- Carries the drive from a belt pulley to the wave generator of a robot's wrist reducer.
- All positions are along the shaft from its inner end, in mm.
- 0 to 5: ball bearing 5 × 11 × 5. Its inner ring is 6.8 across at the face.
- 22 to 34.2: wave generator hub, bore 8.97, pressed on.
- 34.7 to 40.7: ball bearing 8 × 19 × 6. Its inner ring is 11.3 across at the face.
- 42 to 53: toothed pulley, bore 7.97, pressed on. A cover lies 1 mm beyond.
- Between 5 and 22 the shaft passes a washer with a 10 mm bore.
- Torque: 1.8 N m at peak, at up to 5625 rpm. The belt pulls sideways with up to 300 N, pretension included.
- Enclosed and greased.
- 400 shafts a year.

Five round steps on one axis make this a turned part. C45 is strong enough without hardening, since the bearings bring their own races.

The diameters step up from both ends to a collar of 11 mm, 0.5 mm wide. The generator goes on from the inner end, the larger bearing and the pulley from the other. The collar parts generator from bearing and touches only the bearing's inner ring. At the inner end, a 6.5 mm step does the same for the small bearing and passes the washer with 1.75 mm to spare all round.

The pulley overhangs its bearing by 9.8 mm between centres. So 300 N bends the 8 mm section with 2.9 N m, which is 58 MPa, and the torque adds 18 MPa of shear. Hub and pulley are pressed on, so the shaft needs no keyway. Both ends are chamfered 0.5 mm to start the parts.

The model, in build123d:

```python
"""J5 input shaft. Its inner end lies at z = 26, the pulley's end at z = 79."""

import math
from collections import namedtuple
from build123d import *

ELBOW_RISE = 235  # J3 to the J4 line
FLANGE_X = 215  # wrist centre to the tool flange
ALONG, FLIP = Rot(0, 90, 0), Rot(0, 180, 0)  # z turned to +x; z turned over
LEAD = 0.8  # lead-in chamfer of seats
EDGE, SEAL_LEAD = (0.5, 0.5), (1.4, 4)  # chamfers of turned pieces, across and along: a plain one, and one that passes a seal's lip
PLAY = 0.04  # off the diameter of a spigot in an H7 seat
SNUG, TIGHT = 0.01, 0.02  # off a pilot that centres gearing; on a seat that is pressed
CLAMP_GAP = 0.2  # under a bearing's ring, so that its screws clamp even a bearing that is 0.1 narrow
CORNER = 2.8
Holes = namedtuple("Holes", "face points d depth fine", defaults=[0])
Seat = namedtuple("Seat", "face d depth lead", defaults=[LEAD])


def polar(r, angle, about=(0, 0)):
    return about[0] + r * math.cos(math.radians(angle)), about[1] + r * math.sin(math.radians(angle))


def circle_of(pcd, count, start=0, about=(0, 0)):
    return [polar(pcd / 2, start + 360 * k / count, about) for k in range(count)]


def shape(points):
    """A face through corners (x, y) or (x, y, radius)."""
    face = Face(Wire.make_polygon([p[:2] for p in points]))
    for x, y, radius in (p for p in points if len(p) > 2 and p[2]):
        face = face.fillet_2d(radius, [face.vertices().sort_by_distance((x, y, 0))[0]])
    return face if face.normal_at().Z > 0 else -face


def spun(profile):
    """A profile of (r, z) or (r, z, radius), revolved about z."""
    return Solid.revolve(Plane.XZ * shape(profile), 360, Axis.Z)


Servo = namedtuple("Servo", "side corner length flange pilot spigot pcd screw shaft reach key")
SERVO_L = Servo(130, 170, 180, 12, 110, 5, 145, 8, 22, 55, 6)  # J1 and J2
SERVO_SM = Servo(55, 74, 108, 7, 40, 2.5, 63, 5, 9, 17, 3)  # J4, with the short shaft
SERVO_S = Servo(40, 54, 116, 5, 30, 2.5, 46, 4, 8, 25, 3)  # J5
SERVO_XS = SERVO_S._replace(length=105)  # J6
RV = namedtuple("RV", "od flange pcd count screw body depth out_z out_d bore bolt dowel bolts")
RV_J1 = RV(222, 24, 204, 8, 10, 182, 28, 50, 170, 48, 10, (70, 0), circle_of(140, 9, 20))
Wave = namedtuple("Wave", "od width pcd count cup depth boss boss_t bore out_pcd out_count out_screw hub hub_l")
WAVE_20 = Wave(70, 7.5, 62, 12, 50.8, 21.3, 32, 4.3, 16, 24, 8, 4, 20.9, 12.2)  # J4
WAVE_J5 = WAVE_20._replace(out_screw=5)
WAVE_17 = Wave(60, 6.5, 54, 12, 43.2, 21.4, 27.2, 3.6, 11, 19, 6, 4, 18.8, 11.1)  # J6
CUP_ROOM = 1.2
Gear = namedtuple("Gear", "module teeth width thinned")  # thinned: what each tooth lacks on the pitch circle
J1_PINION, J1_WHEEL = Gear(2, 21, 14, 0.06), Gear(2, 78, 12, 0.06)
J4_PINION, J4_WHEEL = Gear(1.5, 45, 13, 0.04), Gear(1.5, 72, 18, 0.04)
J6_PINION, J6_WHEEL = Gear(1, 45, 10, 0.04), Gear(1, 72, 15, 0.04)
LASH_W = 5
LASH_STUB = 12
J1_OFFSET, J4_OFFSET, J6_OFFSET = [a.module * (a.teeth + b.teeth) / 2 for a, b in ((J1_PINION, J1_WHEEL), (J4_PINION, J4_WHEEL), (J6_PINION, J6_WHEEL))]
Cartridge = namedtuple("Cartridge", "servo wave bearing pinion plate skirt pilot shoulder springs spring_r")
J4_CARTRIDGE = Cartridge(SERVO_SM, WAVE_20, (30, 55, 10), J4_PINION, 75, -3.5, 76, 24, 6, 22)
J6_CARTRIDGE = Cartridge(SERVO_XS, WAVE_17, (25, 41, 8), J6_PINION, 62.9, 2.5, 48, 6, 3, 13)
BEARING_GAP, BEARING_LIP = 1.5, 1.5  # from the cup to the bearing; beyond it
JOURNAL_FIT = 0.012  # m5 on a pinion: with the pressed outer ring it takes up the bearing's clearance and leaves a light preload


def teeth_start(cartridge):
    """From the cup's boss to the pinion's teeth."""
    return BEARING_GAP + cartridge.bearing[2] + BEARING_LIP + 0.7


def cartridge_reach(cartridge):
    """From the motor's face to the pinion's teeth."""
    return cartridge.servo.reach + cartridge.wave.depth + teeth_start(cartridge)


J1_SEAT_Z, J1_DECK_Z = 190, 170  # the reducer stands on a ribbed deck
J1_TUBE_SEAT = Seat(Pos(0, 0, J1_DECK_Z) * FLIP, RV_J1.bore, J1_SEAT_Z - J1_DECK_Z)
J1_SEAL = (45, 62, 8)
J4_REAR = 130
J4_FACE = 238
J4_RING_SEAT = Seat(Pos(J4_FACE, ELBOW_RISE) * ALONG, 150, 18 + CLAMP_GAP)
J4_BEARING = (80, 120, 16)
J4_BEARING_X = J4_FACE - 18 - J4_BEARING[2]
J4_TUBE_SEAT = Seat(Pos(J4_REAR - 1, ELBOW_RISE) * Rot(0, -90, 0), 82, 8)
J4_DRIVE_X = 100  # the motor's face
J4_EAR_Z = (3, 10)
J4_GEAR_X = J4_DRIVE_X + cartridge_reach(J4_CARTRIDGE)
FORE_ROOT = J4_FACE + 1
FAR_FLOOR = 48
J4_SPIGOT_X = J4_BEARING_X + J4_BEARING[2]
J4_BORE = 57
J5_SPLINE_Z, J5_SLEEVE_T, J5_SLEEVE_D = 48, 2, 57
J5_OUT_Z = J5_SPLINE_Z - WAVE_J5.depth
J5_NEAR_BEARING, J5_BEARING, J5_INPUT_BEARING, J5_PILOT_BEARING = (55, 72, 9), (40, 52, 7), (8, 19, 6), (5, 11, 5)
WRIST_W = 36.5
CHEEK_IN = 21
CHEEK_OUT = 37
WRIST_REAR = -20
J6_REAR = 122
J6_FACE = 189
J6_BEARING = (50, 80, 13)
J6_BEARING_SEAT = Seat(Pos(J6_FACE, 0) * ALONG, J6_BEARING[1], 8, 0.4)
J6_BEARING_X = J6_FACE - J6_BEARING_SEAT.depth
J6_DRIVE_X = 90
J6_TUNNEL = 66
J6_GEAR_X = J6_DRIVE_X + cartridge_reach(J6_CARTRIDGE)
WRIST_CAP_SEAT = Seat(Pos(WRIST_REAR, J6_OFFSET) * Rot(0, -90, 0), J6_TUNNEL + 1, 12)
J5_OUT_SEAT = Seat(Pos(0, 0, J5_OUT_Z), WAVE_J5.bore - 2 * TIGHT, 6, 0.3)
TRUNNION_SEAT = Seat(Pos(0, 0, -CHEEK_OUT) * FLIP, 23, CHEEK_OUT - CHEEK_IN + 2)
CLAMP_X = 305
HANDLE_D = 24
RING_L = 18
NECK_D = 16
NECK_WALL = 3
NECK_START = 287
NECK_END = 41
LUG_X_ON_NECK = 457


def tip_radius(gear):
    return gear.module * (gear.teeth / 2 + 1)


def turned(outside, inside=None, nose=EDGE, mouth=EDGE, tail=EDGE):
    """Steps of (diameter, to z), after the z that they start from, as a profile with its ends chamfered. A third entry chamfers a step
    where it stands over its neighbours. tail, nose: the outside's first and last chamfer; mouth: the inside's first."""
    def run(steps, way, first, last):
        z, points, sizes = steps[0], [], [None] + [step[0] for step in steps[1:]] + [None]
        for (d, to, *edge), before, after in zip(steps[1:], sizes, sizes[2:]):
            start, end = [own if other is None else edge[0] if edge and way * (other - d) > 0 else None for own, other in ((first, before), (last, after))]
            points += [(d / 2 + way * start[0], z), (d / 2, z + start[1])] if start else [(d / 2, z)]
            points += [(d / 2, to - end[1]), (d / 2 + way * end[0], to)] if end else [(d / 2, to)]
            z = to
        return points
    return run(outside, -1, tail, nose), run(inside, 1, mouth, EDGE) if inside else [(0, outside[0]), (0, outside[-1][1])]


def revolved(sides):
    add(spun(sides[0] + sides[1][::-1]))


def pinion_sides(cartridge):
    """The cup's boss is screwed to its rear face (z = 0); the stub in front carries the lash gear."""
    journal, _, width = cartridge.bearing
    start, end = teeth_start(cartridge), teeth_start(cartridge) + cartridge.pinion.width
    return turned([-3, (cartridge.wave.bore - SNUG, 0), (journal + JOURNAL_FIT, BEARING_GAP + width, EDGE), (journal + 4, start), (2 * tip_radius(cartridge.pinion), end), (LASH_STUB - PLAY, end + LASH_W + 0.1)])


def lash_sides(cartridge):
    return turned([0, (2 * tip_radius(cartridge.pinion), LASH_W)], [0, (LASH_STUB, LASH_W)])


def plate_sides(cartridge):
    """From the motor's face (z = 0); its skirt centres it on the circular spline, and at J6 on the adapter too."""
    servo, wave = cartridge.servo, cartridge.wave
    seat, end = servo.reach - wave.width, servo.reach + cartridge.skirt
    return turned([0, (cartridge.plate, end)], [0, (servo.pilot + SNUG, servo.spigot + 0.5), (26, seat - 1), (wave.cup + 2, seat), (wave.od + SNUG, end)], nose=(0.3, 0.3), mouth=(0.3, 0.3))


def adapter_sides(cartridge, *outside):
    """From the circular spline's seat (z = 0); the last step outside is its nose's diameter."""
    (_, od, width), wave = cartridge.bearing, cartridge.wave
    seat = wave.depth + BEARING_GAP
    end = seat + width + BEARING_LIP
    start = min(cartridge.skirt + 0.5, 0)  # where the motor plate's skirt stops short, the adapter has a recess for the spline
    return turned([start, *outside[:-1], (outside[-1], end)], [start, *[(wave.od + SNUG, 0)] * (start < 0), (max(wave.cup + CUP_ROOM, od + 2), seat), (od - TIGHT, seat + width, EDGE), (od - 4, end)])


J5_CAP_T, J5_COLLAR, PULLEY_L = 4, 0.5, 11
J5_CAP_Z = J5_SPLINE_Z + WAVE_J5.width
J5_INPUT_Z = J5_SPLINE_Z + WAVE_J5.hub_l + J5_COLLAR  # where the input shaft's bearing starts
J5_PILOT_Z = J5_OUT_Z + WAVE_J5.boss_t  # and where its pilot bearing ends
PULLEY_Z = J5_INPUT_Z + J5_INPUT_BEARING[2] + 1.3
J5_CAP_SEAT = J5_INPUT_Z - J5_CAP_Z
TRUNNION_L, DRUM = FAR_FLOOR - CHEEK_OUT, (24, 18, 40)  # the drum of the J6 lead's coil: outside, bore, end
J6_INNER_END = J6_BEARING_X + J6_BEARING[2]
J1_HUB_L, J4_WEB_X, J6_WEB_X = 17, 196, 166
J4_SEAL, J4_TUBE_SEAL, J6_SEAL, J6_RING_END = (90, 110, 12), (55, 80, 8), (60, 72, 7), J6_FACE + 18
J4_SLEEVE_L = FORE_ROOT - J4_SPIGOT_X
STUB_COLLAR = 6
ADAPTER_X = 255
ADAPTER_END = CLAMP_X - 4
STUB_THREAD = Holes(Pos(0, 0, 20), [(0, 0)], 14, 11, 1)
UNION_THREAD = STUB_THREAD._replace(face=Pos(0, 0, ADAPTER_X) * FLIP, depth=NECK_START - STUB_COLLAR - ADAPTER_X)
SEAT_START = NECK_END + STUB_COLLAR
SEAT_END = SEAT_START + 22  # where the nozzle's insulator stops
SEAT_THREAD = STUB_THREAD._replace(face=Pos(0, 0, SEAT_START) * FLIP, depth=15.5)
NOZZLE_THREAD = STUB_THREAD._replace(face=Pos(0, 0, SEAT_END + 18), depth=13)
TIP_Z = SEAT_END + 46
SIDES = {
    "J1 guard tube": turned([-4, (76, 0), (J1_TUBE_SEAT.d - 0.1, J1_TUBE_SEAT.depth + 8, (1, 3)), (J1_SEAL[0], 133)], [-4, (40, 133)], SEAL_LEAD),
    "J1 pinion": turned([0, (35, J1_HUB_L), (2 * tip_radius(J1_PINION), J1_HUB_L + J1_PINION.width)], [0, (SERVO_L.shaft + 0.01, J1_HUB_L + J1_PINION.width)]),
    "J4 adapter": adapter_sides(J4_CARTRIDGE, (J4_CARTRIDGE.plate, J4_EAR_Z[0]), (100, J4_EAR_Z[1]), (J4_CARTRIDGE.pilot - TIGHT, J4_CARTRIDGE.shoulder, EDGE), 62),
    "J6 adapter": adapter_sides(J6_CARTRIDGE, (WAVE_17.od - SNUG, J6_CARTRIDGE.shoulder), J6_CARTRIDGE.pilot - TIGHT),
    "J4 motor plate": plate_sides(J4_CARTRIDGE),
    "J6 motor plate": plate_sides(J6_CARTRIDGE),
    "J4 pinion": pinion_sides(J4_CARTRIDGE),
    "J6 pinion": pinion_sides(J6_CARTRIDGE),
    "J4 lash gear": lash_sides(J4_CARTRIDGE),
    "J6 lash gear": lash_sides(J6_CARTRIDGE),
    "J5 sleeve": turned([CHEEK_OUT - J5_NEAR_BEARING[2], (J5_NEAR_BEARING[0] - SNUG, CHEEK_OUT), (J5_SLEEVE_D, J5_SPLINE_Z - J5_SLEEVE_T), (WAVE_J5.od - SNUG, J5_SPLINE_Z)], [CHEEK_OUT - J5_NEAR_BEARING[2], (WAVE_J5.cup + CUP_ROOM, J5_SPLINE_Z)], nose=(0.2, 0.2), mouth=(0.3, 0.3)),
    "J5 input cap": turned([-1.3, (72.6, J5_CAP_T), (28, PULLEY_Z - J5_CAP_Z - 0.5)], [-1.3, (WAVE_J5.od + SNUG, 0), (WAVE_J5.cup + 2, 1), (WAVE_J5.hub + 2, J5_CAP_SEAT), (J5_INPUT_BEARING[1], J5_CAP_SEAT + J5_INPUT_BEARING[2], EDGE), (16, PULLEY_Z - J5_CAP_Z - 0.5)], mouth=(0.3, 0.3), tail=(0.3, 0.3)),
    "J5 input shaft": turned([J5_PILOT_Z - J5_PILOT_BEARING[2], (J5_PILOT_BEARING[0] - SNUG, J5_PILOT_Z), (6.5, J5_SPLINE_Z), (SERVO_SM.shaft, J5_INPUT_Z - J5_COLLAR, EDGE), (11, J5_INPUT_Z), (J5_INPUT_BEARING[0] + SNUG / 2, PULLEY_Z + PULLEY_L)]),
    "J5 pilot bush": turned([J5_OUT_Z - J5_OUT_SEAT.depth, (WAVE_J5.bore - SNUG, J5_PILOT_Z - 0.1)], [J5_OUT_Z - J5_OUT_SEAT.depth, (9.2, J5_PILOT_Z - J5_PILOT_BEARING[2]), (J5_PILOT_BEARING[1], J5_PILOT_Z - 0.1)]),
    "J4 gear": turned([J4_GEAR_X, (2 * tip_radius(J4_WHEEL), J4_GEAR_X + J4_WHEEL.width), (90, J4_BEARING_X), (J4_BEARING[0], J4_SPIGOT_X - 5.5)], [J4_GEAR_X, (J4_TUBE_SEAL[1], J4_GEAR_X + J4_TUBE_SEAL[2]), (78, J4_WEB_X), (J4_BORE, J4_SPIGOT_X - 5.5)]),
    "J6 gear": turned([J6_GEAR_X, (2 * tip_radius(J6_WHEEL), J6_GEAR_X + J6_WHEEL.width), (58, J6_BEARING_X)], [J6_GEAR_X, (52, J6_WEB_X), (34, J6_BEARING_X - 7), (J6_BEARING[0] + SNUG, J6_BEARING_X)]),
    "J4 bearing ring": turned([0, (J4_RING_SEAT.d - 0.1, 16)], [0, (105, 16 - J4_SEAL[2]), (J4_SEAL[1], 16)]),
    "J4 seal sleeve": turned([0, (J4_SEAL[0], J4_SLEEVE_L)], [0, (J4_BEARING[0], J4_SLEEVE_L)], SEAL_LEAD),
    "J4 guard tube": turned([106, (J4_TUBE_SEAL[0], J4_REAR - 1), (J4_TUBE_SEAT.d + 0.09, J4_REAR + 7), (J4_TUBE_SEAL[0], 246)], [106, (50, 246)], SEAL_LEAD),
    "J5 trunnion": turned([-5, (TRUNNION_SEAT.d - TIGHT, 0), (43, TRUNNION_L - J5_BEARING[2]), (J5_BEARING[0] + 0.015, TRUNNION_L, EDGE), (DRUM[0], DRUM[2])], [-5, (DRUM[1], DRUM[2])], mouth=(1.2, 1.2)),
    "J6 bearing ring": turned([J6_FACE + CLAMP_GAP, (104, J6_RING_END)], [J6_FACE + CLAMP_GAP, (J6_BEARING[1], J6_INNER_END), (69, J6_RING_END - J6_SEAL[2]), (J6_SEAL[1], J6_RING_END)], mouth=[CORNER - CLAMP_GAP] * 2),
    "Tool flange": turned([J6_BEARING_X - 6, (J6_BEARING[0], J6_INNER_END), (J6_SEAL[0], FLANGE_X - 7, (2, 5)), (64, FLANGE_X)], [J6_BEARING_X - 6, (34, FLANGE_X - 3), (40, FLANGE_X)]),
    "J6 guard tube": turned([J6_REAR + 1, (32, J6_BEARING_X - 6), (34.07, FLANGE_X - 3.5, EDGE)], [J6_REAR + 1, (28, FLANGE_X - 3.5)], mouth=(0.2, 0.2), tail=SEAL_LEAD),
    "Torch ring": turned([-2.5, (40 - PLAY, 0), (64, RING_L)], [-2.5, (30, RING_L)]),
    "Torch sleeve": turned([-2, (29.9, RING_L), (38, 45), (31, 66)], [-2, (26, 66)]),
    "Neck stub": turned([-12, (NECK_D - 2 * NECK_WALL - 0.1, 0), (NECK_D - 0.1, STUB_COLLAR), (STUB_THREAD.d, 20)], [-12, (6.5, 20)]),
    "Torch adapter": turned([ADAPTER_X, (22, ADAPTER_END)], [ADAPTER_X, (UNION_THREAD.d - UNION_THREAD.fine, NECK_START - STUB_COLLAR), (NECK_D + 0.2, ADAPTER_END)]),
    "Torch handle": turned([ADAPTER_END, (HANDLE_D, 412), (31, 430, (2, 3)), (26, 444, (1, 1)), (22, LUG_X_ON_NECK - 1)], [ADAPTER_END, (NECK_D + 0.2, LUG_X_ON_NECK - 1)]),
    "Nozzle seat": turned([SEAT_START, (22, SEAT_END), (NOZZLE_THREAD.d, SEAT_END + 18), (11, TIP_Z)], [SEAT_START, (SEAT_THREAD.d - SEAT_THREAD.fine, SEAT_END - 3), (5, TIP_Z)]),
    "Nozzle insulator": turned([SEAT_END, (21, SEAT_END + 2), (18.08, SEAT_END + 18)], [SEAT_END, (NOZZLE_THREAD.d + 0.4, SEAT_END + 5), (NOZZLE_THREAD.d - NOZZLE_THREAD.fine, SEAT_END + 18)]),
}
SIDES["Nozzle"] = tuple([(r, SEAT_END + z) for r, z in side] for side in ([(10.2, 2), (10.5, 2.3), (10.5, 26), (11.2, 26), (11.5, 26.3), (11.5, 43.7), (11.2, 44), (10.5, 44), (7.5, 77.7), (7.2, 78)], [(9.5, 2), (9, 2.5), (9, 19), (8.5, 20), (8.5, 49), (6, 54), (6, 77.7), (6.3, 78)]))
CAP_R, CAP_IN = (WRIST_CAP_SEAT.d - PLAY) / 2, 29
SIDES["Wrist cap"] = ([(CAP_R - 0.5, -11), (CAP_R, -10.5), (CAP_R, 0), (WRIST_W - 0.5, 0), (WRIST_W - 0.5, 9, 7), (0, 9)], [(CAP_IN, -11), (CAP_IN, 5), (0, 5)])
name = "J5 input shaft"

with BuildPart() as piece:
    revolved(SIDES[name])

result = piece.part
```
